Both end blocks of a low linear stage are open at their outer face, so that the belt can be threaded. I need a cover that keeps paper dust and fingers out. The face is 73 mm wide and 24 mm high. Measured from the middle of its lower edge, with y to the right as seen from outside and z up, it has two M3 threads, 4.5 mm deep, at y -32.5, z 16 and y 32.5, z 4.5. The cover carries no load beyond knocks in handling. A technician takes it off for each belt change, and nothing should stand out for sleeves or cables to catch on. We use 800 a year.

A flat sheet does this job, so the cover is laser-cut from 5052-H32 and needs no bending. It follows the block's face, 73 x 24 mm, with 0.5 mm corners, and is anodised.

To leave nothing standing out, the two screws are countersunk. An M3 countersunk head is 1.86 mm high. In 2.5 mm sheet it sinks fully, and 0.8 mm of the hole stays straight, so the edge under the head isn't sharp. An M3 x 6 screw then goes 3.5 mm into the block's 4.5 mm thread. The holes are 3.4 mm, drilled and countersunk after cutting.

The model, in build123d:

```python
"""Low cover. It lies flat, with its outside and the countersinks up: x is the block face's y, and y is its z."""

from build123d import *

CLEAR = {3: 3.4, 4: 4.5, 6: 6.6}
SUNK_HEAD_D = 6.72
COVER_T = 2.5
SEAM = 0.5
WINDOW_R = 2.5
LOW_W, LOW_H = 73, 24
LOW_COVER_SCREWS = [(-32.5, 16), (32.5, 4.5)]


def mirrored(half):
    """A closed outline from its half at positive first coordinates."""
    return half + [(-p[0], *p[1:]) for p in reversed(half)]


def outline(corners, plane=Plane.XY):
    """A sketch through corners (u, v) or (u, v, radius)."""
    with BuildSketch(plane) as sketch:
        area = sum(a[0] * b[1] - a[1] * b[0] for a, b in zip(corners, corners[1:] + corners[:1]))
        Polygon(*[c[:2] for c in corners[::1 if area > 0 else -1]], align=None)
        for u, v, radius in (c for c in corners if len(c) > 2):
            fillet(sketch.vertices().sort_by_distance((u, v, 0))[0], radius)
    return sketch.sketch


def window(width, bottom, top, radius=WINDOW_R):
    return mirrored([(width / 2, bottom, radius), (width / 2, top, radius)])


def cover_outline(width, height):
    return window(width, 0, height, SEAM)


width = LOW_W
height = LOW_H
screws = LOW_COVER_SCREWS

with BuildPart() as plate:
    extrude(outline(cover_outline(width, height)), COVER_T)
    with Locations(*[(y, z, COVER_T) for y, z in screws]):
        CounterSinkHole(CLEAR[3] / 2, SUNK_HEAD_D / 2, counter_sink_angle=90)

result = plate.part
```
